This piece closes a round floor robot from above. Datum: floor under the centre, front -y, mm.
- Glass disc, radius 151.2, 2 thick, face at z 76, on 0.64 foam tape. A plastic inlay, 79 wide and 2 thick, with the camera's window and the buttons' holes, fills a notch in it from the front edge back to y 8.
- Chassis rim: z 27, radius 162.5. Its screw posts end at z 58: (±38.5, -107.5), (±95, -56), (±148, 40), (±92, 118).
- Hung beneath: key board, z 65, (±26, -118); camera bracket, z 65.3, (±27, -31); vision board, z 65.3, (-35.5, 22.5), (-78.5, -6.5).
- Two 14 mm buttons, (±13.8, -118). Lens at (0, -5, 63), looking forward, 45° up.
- Seven sensor boards to hold down: tops z 55, radius 149, at 0, ±24, ±48, ±70° from ahead.
- Moving bumper: in front, stay inside radius 153.5 above z 73, and 155 below.
- Dust bin, 170 wide, top of its lid at z 70.8, enters from behind; its latch pulls rearward with 7 N at y 149.
- Blower's inlet duct, top at z 66.5, to be held down on its seal at (63, -14).
- Switch panel, 25 x 1.5, 142° round from +x, radius 158.
- Exhaust leaves at the left from a 200 mm² duct.

50,000 yearly.

Many bosses, ribs and openings in one visible skin call for injection moulding, in ABS. Deck and side wall are 2.4 mm thick. The deck's top lies at z 74, under the glass, and a recess 0.5 deep leaves the tape 0.14 proud, so the glass always presses it.

In front the side shrinks to a thin skirt, 153.3 to 153.5 in radius, clear of the bumper. It ends at z 55.3, and seven radial ribs stop 0.3 above the sensor boards. Screw bosses are 6 mm across with 2.1 pilots, and reach down to each neighbour's height.

Behind, the side is cut away for the bin, and a slot in the deck gives the latch an edge at y 149.1. The switch panel slides up into two grooves, so it needs no screws. The blocks that hold these grooves reach up to z 73.5, into the rim. Left square, they would stand up to 0.8 mm out of its chamfer there, so they are trimmed to end 0.2 under the skin.

Each side has seven rows of slots 1.6 high, about 470 mm² in all, over twice the exhaust duct. They are cored straight sideways, with one slide for each field. The cores run 3 mm inward from each slot's rear end; that pierces the side wall, which takes 2.8 at most, and clears the screw bosses at (±148, 40) by 0.3. Cores of 4 mm would bite 0.7 mm into these bosses, whose wall would fall from 1.8 to 1.1 mm there.

CAD program (CadQuery, mm):

```python
"""Top cover."""

import math
import cadquery as cq

HEIGHT = 76
PLATE_R, PLATE_T, SEAT_R = 151.2, 2, 152.3
TAPE_W = 12
TAPE_SINK = 0.5
DECK_Z = HEIGHT - PLATE_T
SHELL = 2.4  # wall of cover and bumper
CEILING = DECK_Z - SHELL
SEAM_Z, SHOULDER_Z, RIM_CHAMFER = 27, 72.5, 3
BODY_R = 162.5
LEAN = 2 / (SHOULDER_Z - SEAM_Z)  # the side leans in by 2 up to the shoulder
SLANT = math.tan(math.radians(18))  # of the bumper's ends
BUMPER_END = -2
END_GAP = 6.5
END_WALL, END_ROUND = 1.9, 1.2  # thickness of the chassis's wall that closes the gap at each end of the cover's side, and the radius of that end's edge
INLAY_W, INLAY_REAR, INLAY_R = 79, 8, 14
BUTTON_D, BUTTON_AT = 14, [(13.8, -118), (-13.8, -118)]
VENT_TOP, VENT_PITCH, VENT_ROWS, VENT_H = 65, 4, 7, 1.6
VENT_GROUPS, VENT_LONG, VENT_SHORT, VENT_WEB = (19.5, 53), 14, 7, 6  # groups start so far round from the x axis
PORT_ANGLE = 142
PORT_R = 157.9
PORT_W = 21
PORT_Z = (28.7, 63)
PORT_T = 1.5
BAY_X = 85.5
BAY_Y = 44
COVER_POSTS, POST_TOP = [(38.5, -107.5), (95, -56), (148, 40), (92, 118)], 58
EYE_ANGLES, EYE_R, EYE_Z = (24, 48, 70), 148.9, 49  # obstacle sensors on each side, from straight ahead
SENSOR_W = 12
SKIRT_Z = EYE_Z + SENSOR_W / 2 + 0.3
KEYPAD_Z = 65
KEYPAD_HOLE = 26
VISION_AT = (-57, 8)
VISION_HOLES = [(21.5, 14.5), (-21.5, -14.5)]
HANG_Z = 65.3
BRACKET_EAR = (27, -31)
BULKHEAD_Y = (31, 32.8)
PILOT = 2.1
BOSS_D = 6
THROAT_Z = (30, 39.6)
FAN_AT = (63, -14)
OUTLET_X = (36, 76)
OUTLET_Z = (58.5, 65)
DUCT_T = 1.5
LID_Z = (69.2, 70.8)
LID_RIBS = (25, 76)
NICHE_X = 13
NICHE_Y = 143.5
CATCH_Y = NICHE_Y + 5.6
SIDES = (1, -1)  # left, right


def both(*spots):
    """The spots on the left side and their twins on the right."""
    return [(side * x, y) for side in SIDES for x, y in spots]


def polar(r, degrees):
    return r * math.cos(math.radians(degrees)), r * math.sin(math.radians(degrees))


def drafted(x0, x1, y0, y1, z0, z1, draft=1):
    """The rectangle at z0, extruded to z1, its sides leaning in by the draft."""
    return (
        cq.Workplane("XY", origin=((x0 + x1) / 2, (y0 + y1) / 2, z0))
        .rect(abs(x1 - x0), abs(y1 - y0))
        .extrude(z1 - z0, taper=draft)
    )


def pattern(solid, places):
    return cq.Workplane("XY").newObject([solid.val().moved(place) for place in places])


def at_spots(solid, spots):
    return pattern(solid, [cq.Location((x, y, 0)) for x, y in spots])


def revolved(*profile):
    """The profile of (r, z) points, turned about z; its seam lies at the rear."""
    return cq.Workplane("YZ").polyline(profile).close().revolve(360, (0, 0, 0), (0, 1, 0))


def posts(spots, d, z0, z1, draft=1):
    top = d / 2 - abs(z1 - z0) * math.tan(math.radians(draft))
    return at_spots(revolved((0, z0), (d / 2, z0), (top, z1), (0, z1)), spots)


def pilots(spots, z0, z1, d=PILOT):
    """The room of holes with a lead-in at the mouth z0, tapered for thread-forming screws."""
    lead, taper = z0 + 0.4, 0.01 * (z1 - z0)
    return at_spots(revolved((0, z0), (d / 2 + 0.3, z0), (d / 2, lead), (d / 2 - taper, z1), (0, z1)), spots)


def along_x(corners, x0, x1):
    """A polygon of (y, z) points, extruded along +x."""
    return cq.Workplane("YZ", origin=(x0, 0, 0)).polyline(corners).close().extrude(x1 - x0)


def ahead_of(y):
    """All that lies ahead of a slanted end face, which passes y at the shoulder."""
    at = lambda z: (y + (SHOULDER_Z - z) * SLANT, z)
    return along_x([(-200, 0), at(0), at(90), (-200, 90)], -200, 200)


def skin(r, z, depth=0):
    """The point (r, z) of a leaning side whose radius at the seam is r, so deep under its surface."""
    return r - (z - SEAM_Z) * LEAN - depth, z


def radial(angle):
    """Its -y points outward, so many degrees to the left of straight ahead."""
    return cq.Location((0, 0, 0), (0, 0, 1), angle)


KEYPAD_SCREWS = both((KEYPAD_HOLE, BUTTON_AT[0][1]))
VISION_SCREWS = [(VISION_AT[0] + x, VISION_AT[1] + y) for x, y in VISION_HOLES]


def inlay(gap=0):
    """The inlay's outline with a gap round it, as deep as the tape's recess."""
    rear = INLAY_REAR + gap
    return (
        cq.Workplane("XY", origin=(0, (rear - 200) / 2, DECK_Z))
        .rect(INLAY_W + 2 * gap, rear + 200)
        .extrude(-TAPE_SINK)
        .edges("|Z")
        .fillet(INLAY_R + gap)
    )


def tape_recess(gap=0):
    def inside(inset):
        disc = cq.Workplane("XY", origin=(0, 0, DECK_Z)).circle(PLATE_R - inset).extrude(-TAPE_SINK)
        return disc.cut(inlay(SEAT_R - PLATE_R + inset))

    return inside(1 - gap).cut(inside(1 + TAPE_W + gap))


def vent_slots(side):
    """Rows of a long and a short slot, which change places from row to row; all are cored straight sideways."""
    cutters = []
    for start in VENT_GROUPS:
        for row in range(VENT_ROWS):
            z, first, begin = VENT_TOP - row * VENT_PITCH, (VENT_LONG, VENT_SHORT)[row % 2], start + row * VENT_PITCH * SLANT * 0.8
            for ends in ((begin, begin + first), (begin + first + VENT_WEB, begin + VENT_LONG + VENT_SHORT + VENT_WEB)):
                (x0, y0), (x1, y1) = (polar(skin(BODY_R, z)[0], math.degrees(arc / BODY_R)) for arc in ends)
                # 3 deep: through the wall, but clear of the screw bosses
                cutters.append(drafted(side * (x1 - 3), side * (x0 + 1), y0, y1, z - VENT_H / 2, z + VENT_H / 2, 0).val())
    return cutters


def cover_side():
    """The cover's rear half: chamfered rim and leaning side, with a rounded edge at each slanted end."""
    seat, end, rim_r = SEAT_R, BUMPER_END + END_GAP, skin(BODY_R, SHOULDER_Z)[0] - RIM_CHAMFER
    side = (
        revolved((seat + 0.5, HEIGHT - 1), (seat + 2.7, HEIGHT), (rim_r, HEIGHT), skin(BODY_R, SHOULDER_Z), skin(BODY_R, SEAM_Z), (seat + 0.5, SEAM_Z))
        .cut(ahead_of(end))
        .edges()
        .filter(lambda edge: abs(edge.Center().x) > rim_r)
        .fillet(END_ROUND)
        .cut(revolved((0, SEAM_Z), skin(BODY_R, SEAM_Z, SHELL), skin(BODY_R, CEILING, SHELL), (0, CEILING)))
    )
    groove = revolved(skin(BODY_R, CEILING, SHELL), (seat + 4, DECK_Z - 0.6), (seat + 2.7, DECK_Z - 0.6), (seat + 1.5, CEILING))  # thins the rim
    return side.cut(groove.intersect(drafted(-200, 200, end + END_WALL, 200, CEILING, DECK_Z)))


seat = SEAT_R
# the deck, with a thin ring round the plate
cover = revolved((0, DECK_Z), (seat, DECK_Z), (seat + 0.05, HEIGHT - 1), (seat + 0.9, HEIGHT - 1), (seat + 0.96, CEILING), (0, CEILING))
cover = cover.union(cover_side())

# front half: a skirt, whose ribs hold the sensor boards down
for foot, span in ((1.2, (-200, 3)), (0.8, (2, 14))):
    skirt = (
        revolved((seat + 0.96, CEILING), (seat + foot, SKIRT_Z), (seat - 0.7, SKIRT_Z), (seat - 1, CEILING))
        .intersect(drafted(-200, 200, *span, CEILING, SKIRT_Z))
        .intersect(ahead_of(BUMPER_END + END_GAP + END_WALL))
    )
    cover = cover.union(skirt)
eye_rib = drafted(-0.7, 0.7, -seat, 0.6 - EYE_R, CEILING, SKIRT_Z, 0.5)
cover = cover.union(pattern(eye_rib, [radial(side * angle) for side in SIDES for angle in EYE_ANGLES] + [radial(0)]))

# bin opening, bulkhead and stiffening ribs
cover = cover.cut(drafted(-BAY_X, BAY_X, 100, 200, SEAM_Z, LID_Z[1] + 0.3, 0.5))
cover = cover.union(drafted(-BAY_X + 1, OUTLET_X[0] - 5, *BULKHEAD_Y, CEILING, THROAT_Z[1] + 5, 0.5))
deck_rib = drafted(-0.7, 0.7, -seat + 0.5, -75, CEILING, CEILING - 2)
cover = cover.union(pattern(deck_rib, [radial(side * a) for side in SIDES for a in (20, 35, 50, 65)]))
cover = cover.cut(drafted(-NICHE_X + 4, NICHE_X - 4, NICHE_Y + 1.5, CATCH_Y, CEILING, DECK_Z))  # the latch's hook catches here

# ribs that hold the bin's lid on its gasket and the inlet duct on its seal
for x, y in both(*[(x, math.sqrt((SEAT_R - 3) ** 2 - x ** 2)) for x in LID_RIBS]):
    low = LID_Z[1] + 0.05
    cover = cover.union(along_x([(BAY_Y + 6, CEILING + 0.1), (BAY_Y + 8, low), (y - 5, low), (y, CEILING + 0.1)], x - 0.7, x + 0.7))
cover = cover.union(drafted(FAN_AT[0] - 6, FAN_AT[0] + 6, FAN_AT[1] - 0.7, FAN_AT[1] + 0.7, CEILING, OUTLET_Z[1] + DUCT_T + 0.05))

# camera opening and button holes
camera = (
    cq.Workplane("XY", origin=(0, (1.5 - 45) / 2, CEILING))
    .sketch()
    .rect(40, 46.5)
    .vertices()
    .fillet(5)
    .finalize()
    .extrude(DECK_Z - CEILING, taper=1)
)
cover = cover.cut(camera)
cover = cover.cut(cq.Workplane("XY", origin=(0, 0, CEILING)).pushPoints(BUTTON_AT).circle((BUTTON_D + 0.5) / 2).extrude(DECK_Z - CEILING))

# screw bosses
for spots, z in ((both(*COVER_POSTS), POST_TOP), (KEYPAD_SCREWS, KEYPAD_Z), (VISION_SCREWS + both(BRACKET_EAR), HANG_Z)):
    cover = cover.union(posts(spots, BOSS_D, DECK_Z - 0.3, z, 0.7))
    cover = cover.cut(pilots(spots, z, min(z + 12, CEILING + 0.8)))
cover = cover.cut(tape_recess(0.3))  # the tape's recess

# notch and grooves, into which the switch panel slides
port, wide = [radial(PORT_ANGLE)], PORT_W / 2 + 2
shoulder = skin(BODY_R, SHOULDER_Z, 0.2)
under_skin = revolved((0, SEAM_Z), skin(BODY_R, SEAM_Z, 0.2), shoulder, (shoulder[0] - RIM_CHAMFER, HEIGHT), (0, HEIGHT))  # keeps the grooves' blocks inside the rim's chamfer
for side in SIDES:
    block = drafted(PORT_R - PORT_T - 1.9, PORT_R + 1.9, side * (wide - 2.5), side * (wide + 2.1), CEILING + 1.9, PORT_Z[0] + 1, 0.5)
    cover = cover.union(pattern(block, port).intersect(under_skin))
panel = drafted(PORT_R - PORT_T - 0.35, PORT_R + 0.35, -wide - 0.35, wide + 0.35, PORT_Z[0], PORT_Z[1] + 1.6, 0.5)
cover = cover.cut(pattern(panel, port))
notch = drafted(PORT_R - 5, 200, -PORT_W / 2 - 0.4, PORT_W / 2 + 0.4, SEAM_Z, PORT_Z[1] + 0.1, 0.5)
cover = cover.cut(pattern(notch, port))
cover = cover.cut(cq.Workplane("XY").newObject(vent_slots(1) + vent_slots(-1)))

result = cover
```
